A toy robot's right forearm is a round cuff that holds a drill. This is the half toward the body. Distances run from the elbow axis down the arm, and sideways from the seam.

- Drill: flange 19.8 mm wide, from 24.9 to 26.1 mm down, with a notch 2 mm wide and 0.6 mm deep on this side. In front of the flange the drill is 18.5 mm wide over its ribs. It must not turn or come out at a 90 N pull.
- Upper arm: a fork whose cheek stands 2.3 mm from the seam on this side. Its roof is 4.44 mm above the axis and should stop the arm at 0 and 90°.
- Elbow pin: 2 mm.
- Friction: a rubber washer, 5 mm wide and 1.5 thick, squeezed to 1.15 against that cheek.
- The outer half closes on the seam. Its screw boss, 4.2 mm wide and 16.5 mm down, reaches 0.6 mm past the seam into this half.
- Played with hard; 100,000 a year.

Splitting the cuff along the arm lets it close round the drill's flange, so the drill needs no glue or screw of its own. It is moulded ABS, with walls of about 1 to 2 mm.

The flange lies in a groove 1.3 mm long. The lip in front is 18.8 mm wide: the ribs pass and the flange doesn't. Both halves together bear on π(9.9² − 9.4²) = 30 mm², so 90 N gives 3 MPa. A key 1.8 mm wide enters the notch and stops the drill turning.

The tongue on this side is 2.2 mm thick, 0.1 mm clear of the cheek. Its recess is 1.05 mm deep, which squeezes the washer to 1.15. The recess is 6 mm wide, because rubber needs room to spread. The tongue's heel is 4.4 mm from the axis and meets the fork's roof as a stop.

A 2 x 8 screw, 16.5 mm down, enters from this side and closes the cuff.

The model, in build123d:

```python
"""Cuff inner."""

import math
from build123d import *

LEFT = 1
RIGHT = -1
WALL = 1.3
THIN_WALL = 1.1
DRAFT = 1
GAP = 0.1  # between pieces that lie on each other
GATE_RELIEF = 0.5
GROOVE = 0.35  # depth of panel lines; those round the cuff are cut 0.1 deeper
PILOT_D, CLEAR_D, WELL_D, BOSS_D, TUBE_D = 1.6, 2.3, 4.3, 4.2, 6.3
SEAT, SPIGOT = 1.2, 0.6  # plastic under the head; how far the boss enters the tube
SHAFT_D = 2
RUN = 0.1
RUN_D = SHAFT_D + RUN
RUBBER_GAP = 1.15
TONGUE_X = 2.2
TONGUE_R = 4.4
ELBOW_RECESS_D = 6
ELBOW_WASHER_X = TONGUE_X + GAP - RUBBER_GAP
CUFF_DOME = ((0, -6.2), (4.6, -6.4, 2), (8.2, -9.4, 5), (9.3, -12.3), (10, -12.6, 0.3))
CUFF_R, CUFF_END, CUFF_GROOVES, CUFF_SCREW = 11.5, -27.5, (-15.6, -19.3, -23), (0, -16.5)
DRILL_FLANGE_Z, DRILL_FLANGE_R = (-24.9, -26.1), 9.9


def spot(axis, at, w):
    """The point that lies at `at` across the axis and at w along it."""
    return Vector(*{"x": (w, at[0], at[1]), "y": (at[0], w, at[1]), "z": (at[0], at[1], w)}[axis])


def frame(a0, a1, b0, b1, r=0):
    return [(a0, b0, r), (a1, b0, r), (a1, b1, r), (a0, b1, r)]


def outline(corners, radii):
    """A flat face through the corners, each rounded by its radius."""
    runs = []
    for before, here, after, r in zip(corners[-1:] + corners, corners, corners[1:] + corners[:1], radii):
        u, v = (before - here).normalized(), (after - here).normalized()
        half = math.radians(u.get_angle(v)) / 2
        runs.append([here + u * (r / math.tan(half)), here + (u + v).normalized() * (r / math.sin(half) - r), here + v * (r / math.tan(half))] if r else [here])
    edges = []
    for run, following in zip(runs, runs[1:] + runs[:1]):
        edges += [Edge.make_three_point_arc(*run)] if len(run) > 1 else []
        edges.append(Edge.make_line(run[-1], following[0]))
    return Face(Wire(edges))


def prism(points, axis, start, end, draft=0, edge=0):
    """The outline extruded from start to end, narrowing by the draft, its far edge rounded."""
    plane = Plane(spot(axis, (0, 0), start), spot(axis, (1, 0), 0), spot(axis, (0, 0), end - start))
    corners, radii = [plane.to_local_coords(spot(axis, p, start)) for p in points], [p[2] if len(p) > 2 else 0 for p in points]
    order = 1 if sum(a.cross(b).Z for a, b in zip(corners, corners[1:] + corners[:1])) > 0 else -1
    face, way = outline(corners[::order], radii[::order]), (0, 0, abs(end - start))
    solid = Solid.extrude_taper(face, way, draft) if draft else Solid.extrude(face, way)
    if edge:
        solid = solid.fillet(edge, solid.faces().sort_by(Axis.Z)[-1].edges())
    return plane.location * solid


def turned(profile, axis, at=(0, 0), side=1):
    """A body of revolution from its profile (radius, place along the axis, corner radius)."""
    out = spot(axis, (0, -1 if axis != "z" else 1), 0)
    face = outline([spot(axis, at, side * p[1]) + out * p[0] for p in profile], [p[2] if len(p) > 2 else 0 for p in profile])
    return Solid.revolve(face, 360, Axis(spot(axis, at, 0), spot(axis, (0, 0), 1)))


def post(d, axis, at, start, end, draft=0, lead=0):
    """A boss, peg or hole of diameter d at its end, wider toward its start by the draft; lead chamfers the end."""
    root = d / 2 + abs(end - start) * math.tan(math.radians(draft))
    tip = [(d / 2, end - math.copysign(lead, end - start)), (d / 2 - lead, end)] if lead else [(d / 2, end)]
    return turned([(0, start), (root, start), *tip, (0, end)], axis, at)


def beyond(point, normal):
    """All that lies on the normal's side of the plane through the point."""
    return Plane(point, z_dir=normal).location * Pos(-250, -250, 0) * Solid.make_box(500, 500, 250)


def screw_tube(axis, at, outside, meet):
    """The tube that takes a screw's head; it ends in a recess that locates the other half's boss."""
    return post(TUBE_D, axis, at, outside, meet + math.copysign(SPIGOT, meet - outside), DRAFT / 2 + 0.1)


def screw_well(axis, at, outside, meet):
    way = math.copysign(1, meet - outside)
    seat, mouth = meet - way * SEAT, WELL_D / 2 + abs(meet - outside) * 0.012
    return turned([(0, outside), (mouth, outside), (WELL_D / 2, seat), (CLEAR_D / 2, seat), (CLEAR_D / 2, meet),
                   (BOSS_D / 2 + 0.05, meet), (BOSS_D / 2 + 0.15, meet + way * (SPIGOT + 0.05)), (0, meet + way * (SPIGOT + 0.05))], axis, at)


def screw_boss(axis, at, outside, meet):
    return post(BOSS_D, axis, at, outside, meet, DRAFT / 2 + 0.1, 0.2)


def spigot(axis, at, meet, root_side):
    """The end of a boss, which stands proud of the parting."""
    return screw_boss(axis, at, meet + root_side * 1.5, meet)


def pilot(axis, at, meet, floor):
    """A cored pilot hole with its lead-in."""
    way = math.copysign(1, floor - meet)
    return turned([(0, meet - way * 0.1), (PILOT_D / 2 + 0.35, meet - way * 0.1), (PILOT_D / 2, meet + way * 0.3),
                   (PILOT_D / 2 - 0.01 * abs(floor - meet), floor), (0, floor)], axis, at)


def half_of(shapes, half, seam=0):
    return [part for shape in shapes if (part := shape & beyond((seam, 0, 0), (half, 0, 0)))]


def tongue(start, end, root):
    """Its heel meets the fork's roof when the arm is straight, and its front edge at 90 degrees."""
    return prism(((-TONGUE_R, root), (TONGUE_R, root), (TONGUE_R, TONGUE_R, 1.5), (-TONGUE_R, TONGUE_R, TONGUE_R - 0.1)), "x", start, end, DRAFT * 0.6)


def tongue_eye(inner):
    return [post(RUN_D, "x", (0, 0), -3, 3), post(ELBOW_RECESS_D, "x", (0, 0), inner * 3, inner * ELBOW_WASHER_X)]


def cuff_room(wall=WALL):
    r, (back, face) = DRILL_FLANGE_R + GAP, DRILL_FLANGE_Z
    grown = WALL - wall
    groove = DRILL_FLANGE_R + GATE_RELIEF
    seat = [(r, back + 1.3), (r - 1.1, back + 1.25), (r - 1.1, back + GAP), (groove, back + 0.05), (groove, face - 0.05), (r - 0.6, face - GAP), (r - 0.6, CUFF_END - 1)]
    return turned([(0, -6.3 - wall), (3.8, -6.4 - wall), (7.6 + grown, -11.4 - wall), (r + grown - 0.2, -14.4 - wall), *seat, (0, CUFF_END - 1)], "z")


half = LEFT

rings = [p for z in CUFF_GROOVES[1:] for p in ((CUFF_R, z + 0.45, 0.3), (CUFF_R - GROOVE - 0.1, z), (CUFF_R, z - 0.45, 0.3))]
with BuildPart() as cuff:
    add(half_of([turned([*CUFF_DOME, (11.2, CUFF_GROOVES[0] + 0.7, 0.3), (CUFF_R - GROOVE - 0.1, CUFF_GROOVES[0]),
                         (CUFF_R, CUFF_GROOVES[0] - 0.45, 0.3), *rings, (CUFF_R, CUFF_END + 0.1, 0.8), (0, CUFF_END - 0.25)], "z")], half))
    add(tongue(0, half * TONGUE_X, -7.5))
    # stops the drill turning
    key = prism(frame(-0.9, 0.9, DRILL_FLANGE_Z[1] - 0.2, DRILL_FLANGE_Z[0] + 0.2), "x", half * 11, half * (DRILL_FLANGE_R - 0.55))
    add(cuff_room(THIN_WALL) - [key, screw_boss("x", CUFF_SCREW, half * 13,
            SPIGOT) if half == RIGHT else screw_tube("x", CUFF_SCREW, half * 13, half * SPIGOT)], mode=Mode.SUBTRACT)
    if half == RIGHT:
        add(spigot("x", CUFF_SCREW, SPIGOT, half))
    add([*tongue_eye(LEFT), pilot("x", CUFF_SCREW, SPIGOT, half * 8) if half == RIGHT else screw_well("x", CUFF_SCREW, half * 13, half * SPIGOT)],
        mode=Mode.SUBTRACT)

result = cuff.part
```
